We need the lower body of a connector that clips onto four studs of a port on a toy's controller or motor. Seven per robot makes 700,000 a year. Datum: the middle of the four studs, and the face that they stand on.

The studs are 4.88 mm across and 1.7 mm high, at ±4 mm both ways, and further connectors sit alongside on a 16 mm grid. A cap closes the body 5.2 mm up. Under the cap hang two contact strips of 0.2 mm. Their fingers, up to 4.5 mm wide, reach down past the outer sides of the studs at left and right and need room out to 6.9 mm from the middle.

A twin lead, two cores of 1.4 mm side by side, enters at the back. The cap's jaw squeezes it to 1.1 mm against this body. Children pull on the lead and plug in by hand.

Grip and contact would compete for the same faces of the studs, so I separate them. Front and back walls leave 12.8 mm for studs that measure 12.88 across, and a tube in the middle presses from inside. To left and right the hollow widens to 13.8 mm, where the sprung fingers run. The walls there come down to 1 mm.

A floor 1 mm thick lies above the 1.8 mm deep sockets. Slots 1 mm wide along both sides let the fingers through. The lead lies on this floor, which is the anvil for the cap's jaw, so a tug ends there and not at the solder.

Four ribs keep a channel of 3.1 mm for the lead and stop 0.2 mm below the cap, so they also carry the strips. The wall opposite the lead has two shallow recesses.

The body is ABS, 15.8 mm square. Every opening draws up or down, so the mould needs no slides.

CAD program (build123d, mm):

```python
"""Plug. Body of a 2 x 2 plug: stud sockets below a floor, and above it a room for the lead and the two contact strips"""

from math import radians, tan
from build123d import *

PITCH = 8
PLAY = 0.1
SOCKET_H = 2.1
LOW_SOCKET = 1.8
WALL = 1.5
THIN_WALL = 1.2
TUBE_D = 6.51
TUBE_BORE = 4.6
DRAFT, ROUND_DRAFT = 0.5, 1  # on deep flat and round walls
ROUND_SLOPE = tan(radians(ROUND_DRAFT))
CONTACT_T = 0.2
LEAD_SLOT = 3.1
PLUG_H = 6.4
PLUG_FLOOR = LOW_SOCKET + 1
PLUG_ROOM = (13.8, 12.8)
FINGER_SLOT = 1
PLUG_SPLIT = PLUG_H - THIN_WALL
PLUG_WINDOW, PLUG_WINDOW_X = (3, 0.5, 1.8), 4.4  # two recesses opposite the lead: width, depth and height
SIDES = (1, -1)  # the plus side of the plug's middle, then the minus side
CUT = Mode.SUBTRACT


def level(points, z):
    return Locations(*[(x, y, z) for x, y in points])


def span(studs):
    return studs * PITCH - 2 * PLAY


def pad(width, length, centre=(0, 0), z=0, radius=0):
    """A level rectangle."""
    with BuildSketch(Plane.XY.offset(z)) as sketch:
        with Locations(centre):
            RectangleRounded(width, length, radius) if radius else Rectangle(width, length)
    return sketch.sketch


def turned(profile):
    """The solid that an outline of (radius, z) corners sweeps about z."""
    with BuildPart() as body:
        with BuildSketch(Plane.XZ):
            Polygon(*profile, align=None)
        revolve(axis=Axis.Z)
    return body.part


def add_tubes(points, height, z=0):
    """Clutch tubes under a roof: straight where they grip, drafted above."""
    bore, outer, grip = TUBE_BORE / 2, TUBE_D / 2, min(height, SOCKET_H)
    grow = (height - grip) * ROUND_SLOPE
    drafted = [(outer + grow, height), (bore - grow, height)] if grow > 0.001 else []
    shape = turned([(bore, 0), (outer, 0), (outer, grip), *drafted, (bore, grip)])
    with level(points, z):
        add(shape)


(width, length), socket = PLUG_ROOM, span(2) - 2 * WALL
with BuildPart() as piece:
    extrude(pad(span(2), span(2)), PLUG_SPLIT, taper=DRAFT)
    extrude(pad(width, socket), LOW_SOCKET, mode=CUT)
    add_tubes([(0, 0)], LOW_SOCKET)
    extrude(pad(width, length, z=PLUG_FLOOR), PLUG_SPLIT, mode=CUT)
    extrude(pad(LEAD_SLOT, 4, (0, span(2) / 2), PLUG_FLOOR), PLUG_SPLIT, mode=CUT)
    for side in SIDES:
        extrude(pad(FINGER_SLOT, length, (side * (width - FINGER_SLOT) / 2, 0)), PLUG_FLOOR, mode=CUT)
        extrude(pad(PLUG_WINDOW[0], 2 * PLUG_WINDOW[1], (side * PLUG_WINDOW_X, -span(2) / 2), PLUG_SPLIT), -PLUG_WINDOW[2], taper=DRAFT, mode=CUT)
        for end in SIDES:  # ribs that guide the lead and carry the strips
            extrude(pad(1, 4, (side * (LEAD_SLOT + 1) / 2, end * (length - 4) / 2), PLUG_FLOOR), PLUG_SPLIT - CONTACT_T - PLUG_FLOOR)

result = piece.part
```
